Dirty water from a floor robot collects here, 42 L under 0.15 bar of suction, and must drain almost fully; 1,500 a year, moulded without inserts. In mm from the floor's centre, x left and y back, it rests on posts at z=630, over a shelf at z=600, with M8 screws at (64,−225), (128,−110), (50,20) and (135,20), inside a shaft of x 16 to 169 and y −266 to 176 (its left wall steps in from x=169 at y=−136 to x=112 at y=−192 and ahead of that; behind y=−6 it also reaches right to x=−130, for the pipes), and above a tank whose top rises from z=740 in front (726 within x ±150, ahead of y=−212) to 854 at y=15 and 869 at the back; its skin is 254 mm half-wide at z=1040, where a hood (M5 at (±110,−155), (±45,162)), lid hinge (216,−13.5±14) and cable clips (−208,75), (−208,−78) sit. The lid's seal lands at z=1060 along x −157 to 150 and y ±116, and its cord is tied through a 5 mm hole at (141.5,−13). The drain hose's holder takes an M5 on the left flank at (267,33), z=1006. A 38 mm drain socket enters at x=165, y=114, z=648, a 32 mm inlet from the right at y=78, z=1003, a 40 mm air pipe at (−55,66), a 32 mm cable conduit at (−4,158) and a 16 mm level switch at (76,162), while a camera panel takes M5 at x=±129, z=882 and x=±110, z=784 on a face at y=−245.

Suction is the real load: 15 kPa on a roof of about 0.17 m² is 2.5 kN, far too much for a flat sheet of 5.5 mm HDPE. So three 20 mm rods prop the roof on the floor, an upstand 20 mm high stiffens the edge of the hatch and carries the lid's seal, and three channels of 34 × 26 mm stiffen the floor. The channels are open below and stand up inside as ridges across the slope, so they don't drain it: the water behind them runs along them, without a fall, and off round their ends, which stop short of the sump.

Rotational moulding makes the closed shape in one piece, and the 282 × 210 mm hatch is routed out afterwards. It is wide enough to reach in and clean, all but the gap under the camera panel's pocket: that is only 8 mm high and about 80 mm deep, and must be hosed out. Its outer faces stand 19 mm apart, 3.5 times the wall, where moulders ask for about five, so the plastic may bridge it: the first moulding must be cut open there, and if it is bridged, the floor under the pocket must go 9 mm lower, and the top of the tank below with it.

The sump's floor lies level with the bottom of the drain's bore. Only round the socket does it dip, to give that a seat, and about 0.2 L stays there.

Screws go into closed bosses with inserts set hot, so none opens a leak into the vacuum. The camera panel sits in a pocket in front.

The part in build123d (millimetres):

```python
"""Recovery tank. It holds 42 litres below the inlet, and drains through the sump."""

import math
from functools import cache
from build123d import *

BODY = [(190, -330, 333, 331), (298, -331, 334, 331), (400, -333, 332, 330), (500, -335, 321, 327), (600, -335, 302, 322), (700, -329, 281, 314),
        (780, -323, 269, 307), (850, -319, 262, 303), (920, -306, 250, 296), (970, -280, 239, 285), (1010, -244, 227, 270), (1050, -195, 211, 249)]
TANK_WALL = 5.5
TANK_EDGE = 7
TANK_GAP = 3.5
RECOVERY_COVE = 2.7
SHELF_TOP = 600
TANK_TOP = 1040
INSERTS = {8: (14, 19, 15.5), 5: (10, 13, 10.5)}  # by thread: diameter and depth of the blind pocket, and the depth of its insert's thread
SEAM = [(-333, 744), (15, 867), (400, 876)]  # y, z of the joint between the tanks
SEAM_BEND, NEST_ROUND = 700, 9
CHIN_Z, CHIN_HALF, CHIN_LEAN, CHIN_BACK = 730, 147, 28, -215
POCKET_Z, POCKET_HALF, POCKET_KNEE, POCKET_BACK = 749, 163, 812, -245
SUMP_SIDE = 165
SUMP = [(20, -262, 25), (108, -262, 25), (108, -190, 24), (SUMP_SIDE, -134, 25), (SUMP_SIDE, 170, 25), (20, 170, 25)]  # it reaches under the chin, the tank's lowest place
SUMP_FLOOR, WELL_FLOOR, WELL_RAMP = 630, 614, (50, 86)  # the floor lies as high as the drain's bore, and dips only to give its socket a seat
FLOOR_RIBS, FLOOR_RIB = [(-88, -268), (15, -270), (118, -232)], (34, 26)  # y and right end; width and depth
HATCH, HATCH_CORNER = (-150, 132, -105, 105), 14  # the recovery tank's opening
SEAL_LINE, SEAL_CORNER = (-157, 150, -116, 116), 29  # the middle of its gasket
COLLAR_TOP, COLLAR_LAND = TANK_TOP + 20, 19  # the upstand that carries the gasket, and how far it reaches past it
DRAIN_Y = 114
DRAIN_Z = 648
SOCKET_D = 38
INLET_Y, INLET_Z, PIPE_D = 78, 1003, 32
STANDPIPE = (-55, 66)
CONDUIT = (-4, 158)
LOOM_CLIPS = [(-208, 75), (-208, -78)]
STAYS, STAY_D = {"Front stay": [(-20, -153)], "Side stay": [(188, -35), (-195, -35)]}, 20  # rods that prop the top on the floor, beside the collar
SUMP_BOLTS = [(64, -225), (128, -110), (50, 20), (135, 20)]
DIRTY_LEVEL = (76, 162)
PORT_D = 16
CORD_Y = -13
CORD_ANCHOR = HATCH[1] + 9.5
HINGE = (246, 1050)
HINGE_LUGS = (-42, 15)
HOOD_FEET = [(110, -155), (-110, -155), (45, 162), (-45, 162)]
FACE_SCREWS = [(129, 882), (-129, 882), (110, 784), (-110, 784)]


def sin(a):
    return math.sin(math.radians(a))


def cos(a):
    return math.cos(math.radians(a))


def polar(r, bearing):
    return r * sin(bearing), -r * cos(bearing)


def oval(z_front, z_rear, front, rear, half, full_front=2.0, full_rear=2.0, count=32):
    """Points round one section, from the rear; fullness 2 is an ellipse, more is squarer."""
    points, long = [], (rear - front) / 2
    for k in range(count):
        s, c = sin(360 * k / count), cos(360 * k / count)
        n = full_rear if c > 0 else full_front
        r = (abs(s) ** n + abs(c) ** n) ** (-1 / n)
        points.append(Vector(-half * r * s, front + long * (1 + r * c), z_front + (z_rear - z_front) * (1 + r * c) / 2))
    return points


def lofted(rings, inset):
    """The smooth solid through rings of points, set in by inset square to its surface."""
    wires, last = [], len(rings) - 1
    for k, ring in enumerate(rings):
        points = []
        for i, p in enumerate(ring):
            out = (ring[(i + 1) % len(ring)] - ring[i - 1]).cross(rings[min(k + 1, last)][i] - rings[max(k - 1, 0)][i]).normalized()
            points.append(p - out * inset)
        if k in (0, last):
            level = sum(p.Z for p in points) / len(points) - (inset / 2 if k == 0 else 0)
            points = [Vector(p.X, p.Y, level) for p in points]
        wires.append(Wire([Edge.make_spline(points, periodic=True, parameters=list(range(len(points) + 1)))]))
    return Solid.make_loft(wires)


@cache
def body_skin(inset=0.0):
    return lofted([oval(z, z, front, rear, half) for z, front, rear, half in BODY], inset)


def block(x0, x1, y0, y1, z0, z1):
    return Solid.make_box(x1 - x0, y1 - y0, z1 - z0, Plane((x0, y0, z0)))


def rod(d, z0, z1, at=Plane.XY):
    return Solid.make_cylinder(d / 2, z1 - z0, at.offset(z0))


def outline(points, grow=0.0):
    """A face in XY through corners (x, y) or (x, y, radius), counter-clockwise, grown outward by grow."""
    corners, radii = [], []
    for a, b, c in zip(points[-1:] + points[:-1], points, points[1:] + points[:1]):
        u, v = (Vector(b[:2]) - Vector(a[:2])).normalized(), (Vector(c[:2]) - Vector(b[:2])).normalized()
        corners.append(Vector(b[:2]) + Vector(u.Y + v.Y, -u.X - v.X) * (grow / (1 + u.dot(v))))
        radii.append(b[2] + math.copysign(1, u.cross(v).Z) * grow if len(b) > 2 else 0)
    face = Face(Wire.make_polygon(corners))
    for corner, radius in zip(corners, radii):
        if radius > 0:
            face = face.fillet_2d(radius, [face.vertices().sort_by_distance(corner)[0]])
    return face


def oblong(x0, x1, y0, y1, r, grow=0.0):
    return outline([(x0, y0, r), (x1, y0, r), (x1, y1, r), (x0, y1, r)], grow)


def both_sides(points):
    """A whole outline from its half on +x."""
    return points + [(-p[0], *p[1:]) for p in reversed(points) if p[0]]


def prism(face, start, end, plane=Plane.XY):
    return Solid.extrude(plane.offset(start) * face, plane.z_dir * (end - start))


def taper(low, high, start, end, plane=Plane.XY):
    return Solid.make_loft([(plane.offset(start) * low).outer_wire(), (plane.offset(end) * high).outer_wire()], ruled=True)


def one(shape):
    return max(shape.solids(), key=lambda s: s.volume)


def rims(solid, keep=lambda e: True):
    """The sharp edges of a solid."""
    faces = {}
    for face in solid.faces():
        for edge in face.edges():
            faces.setdefault(edge, []).append(face)
    return [e for e, f in faces.items() if len(f) == 2 and keep(e) and f[0].normal_at(e @ 0.5).dot(f[1].normal_at(e @ 0.5)) < cos(3)]


def rounded(solid, radius, keep=lambda e: True):
    solid = one(solid)
    return one(solid.fillet(radius, rims(solid, keep)))


def facing(point, way, across=None):
    way = Vector(way).normalized()
    across = Vector(across) if across else Vector(1, 0, 0) if abs(way.Z) > 0.95 else Vector(0, 0, 1).cross(way)
    return Plane(point, x_dir=across - way * across.dot(way), z_dir=way)


def up(spots, z):
    return [facing((x, y, z), (0, 0, 1)) for x, y in spots]


def down(spots, z):
    return [facing((x, y, z), (0, 0, -1)) for x, y in spots]


def met(solid, start, way):
    """The tangent plane where a ray from outside first meets a solid."""
    point, normal = min(solid.find_intersection_points(Axis(start, way)), key=lambda hit: (hit[0] - Vector(start)).length)
    return facing(point, normal)


@cache
def on_body(bearing, z):
    return met(body_skin(), (*polar(500, bearing), z), (*polar(-1, bearing), 0))


def bores(d, places, depth, clear=3):
    """Holes of one size that go in from the given faces."""
    return [rod(d, -depth, clear, place) for place in places]


def turned(points):
    """A solid of revolution about Z from corners (radius, z)."""
    return Solid.revolve(Plane.XZ * outline(points), 360, Axis.Z)


def along_y(face, y0, y1):
    return prism(face, -y1, -y0, Plane.XZ)


@cache
def above_seam(inset):
    """All that lies above the joint between the tanks, with the chin under the camera panel."""
    front, knee, rear = SEAM
    slope = prism(outline([front, (*knee, SEAM_BEND), rear, (rear[0], 1200), (front[0], 1200)], -inset), -400, 400, Plane.YZ)
    lean = 100 * sin(CHIN_LEAN) / cos(CHIN_LEAN)
    chin = prism(outline(both_sides([(CHIN_HALF, CHIN_Z), (CHIN_HALF + lean, CHIN_Z + 100)]), -inset), -CHIN_BACK + inset, -front[0] - inset, Plane.XZ)
    chin = rounded(chin, NEST_ROUND - inset, lambda e: e.center().Y > front[0] + 20 and e.center().Z < CHIN_Z + 80)
    return rounded(slope.fuse(chin), NEST_ROUND + TANK_GAP + 1 + inset, lambda e: abs(e.center().X) < 250 and front[0] + 20 < e.center().Y < knee[0] and e.center().Z < knee[1])


def well(sizes, corner, grow, z0, z1):
    return prism(oblong(*sizes, corner, grow), z0, z1)


def floor_rib(y, end, inset):
    """A channel in the underside of the tank's floor that stiffens it against the vacuum; inside it stands up as a ridge, and the water runs along behind it and round its ends."""
    (wide, deep), start, seat, lean = FLOOR_RIB, SUMP[0][0] - 24, met(above_seam(0), (-100, y, 500), (0, 0, 1)), 4
    z, foot, crest = seat.origin.Z, wide / 2 + lean, wide / 2 - lean
    rise = -crest * seat.z_dir.Y / seat.z_dir.Z
    section = outline([(y - foot, z - deep), (y + foot, z - deep), (y + crest, z + deep + rise), (y - crest, z + deep - rise)], inset)
    ends = outline([(end - 2 * lean, z - 2 * deep), (start + 2 * lean, z - 2 * deep), (start - 2 * lean, z + 2 * deep), (end + 2 * lean, z + 2 * deep)], inset)
    return rounded(prism(section, -400, 400, Plane.YZ) & along_y(ends, -400, 400), 10 + inset, lambda e: e.center().Z > z - deep)


def collar(inset):
    wall = taper(*(oblong(*SEAL_LINE, SEAL_CORNER, COLLAR_LAND + lean - inset) for lean in (1.5, 0)), TANK_TOP - 10 - inset, COLLAR_TOP - inset)
    return rounded(wall, RECOVERY_COVE if inset else TANK_EDGE, lambda e: e.center().Z > TANK_TOP)


@cache
def recovery_form(inset):
    floor = outline([(-400, SUMP_FLOOR), (WELL_RAMP[0], SUMP_FLOOR, 20), (WELL_RAMP[1], WELL_FLOOR, 20), (400, WELL_FLOOR), (400, 950), (-400, 950)], -inset)
    sump = rounded(prism(outline(SUMP, -inset), SHELF_TOP, 1000) & prism(floor, -400, 400, Plane.YZ), 10 - inset, lambda e: e.center().Z < 700)
    around = sump.bounding_box()
    below = rounded(above_seam(inset).fuse(sump), 6 + inset, lambda e: around.min.X - 1 < e.center().X < around.max.X + 1 and around.min.Y - 1 < e.center().Y < around.max.Y + 1)
    side = [(POCKET_HALF - 24, POCKET_Z, 14), (POCKET_HALF, POCKET_KNEE, 60), (POCKET_HALF, 1200)]
    pocket = prism(outline(both_sides(side), inset), -POCKET_BACK - inset, 400, Plane.XZ)
    pocket = rounded(pocket, 8 + inset, lambda e: e.center().Y > POCKET_BACK - 1 and e.center().Z < 1150)
    form = (body_skin(inset) & below & block(-400, 400, -400, 400, 0, TANK_TOP - inset)).cut(pocket, *(floor_rib(y, end, inset) for y, end in FLOOR_RIBS))
    return rounded(rounded(form, RECOVERY_COVE if inset else TANK_EDGE).fuse(collar(inset)), 4 + inset, lambda e: e.center().Z > TANK_TOP - 10)


def at_drain(x):
    return facing((x, DRAIN_Y, DRAIN_Z), (1, 0, 0))


def at_inlet(x):
    return facing((x, INLET_Y, INLET_Z), (-1, 0, 0))


def holder_seat():
    return on_body(97, 1006)


def hinge_screws():
    return up([(HINGE[0] - 30, sum(HINGE_LUGS) / 2 + y) for y in (-14, 14)], TANK_TOP)


def face_seats():
    return [facing((x, POCKET_BACK, z), (0, -1, 0)) for x, z in FACE_SCREWS]


def recovery_inserts():
    return {8: down(SUMP_BOLTS, SUMP_FLOOR), 5: face_seats() + up(HOOD_FEET + LOOM_CLIPS, TANK_TOP) + hinge_screws() + [holder_seat()]}


def domed(r, length, flare=0.0):
    """An insert, its pocket or the boss round that, which goes in from z = 0."""
    foot = [(r, -flare), (r + 3 * flare, flare), (0, flare)] if flare else [(r, 0), (0, 0)]
    return turned([(0, -length), (r, -length, r - 0.5), *foot])


def with_inserts(form, inserts, inset):
    """The melt closes over a pin of the mould at each insert's place, and so makes a blind boss that no water passes."""
    pockets = []
    for size, seats in inserts.items():
        d, length, _ = INSERTS[size]
        pockets += [at.offset(-inset) * domed(d / 2 + inset, length, 1.2) if inset else at.offset(1) * domed(d / 2, length + 1) for at in seats]
    return one(form(inset).cut(*pockets))


def recovery_holes():
    return [(PORT_D, up([DIRTY_LEVEL], TANK_TOP), 10), (SOCKET_D, [at_drain(SUMP_SIDE)], 10), (PIPE_D, [at_inlet(-268)], 44), (PIPE_D, up([CONDUIT], TANK_TOP), 10),
            (STAY_D, up(sum(STAYS.values(), []), TANK_TOP), 9), (PIPE_D, down([CONDUIT], 864), 16), (40, down([STANDPIPE], 858), 20), (5, up([(CORD_ANCHOR, CORD_Y)], COLLAR_TOP), 9)]


with BuildPart() as tank:
    add(with_inserts(recovery_form, recovery_inserts(), 0))
    add(with_inserts(recovery_form, recovery_inserts(), TANK_WALL), mode=Mode.SUBTRACT)
    add([well(HATCH, HATCH_CORNER, 0, COLLAR_TOP - 8, COLLAR_TOP + 1)] + [hole for d, places, depth in recovery_holes() for hole in bores(d, places, depth)], mode=Mode.SUBTRACT)

result = tank.part
```
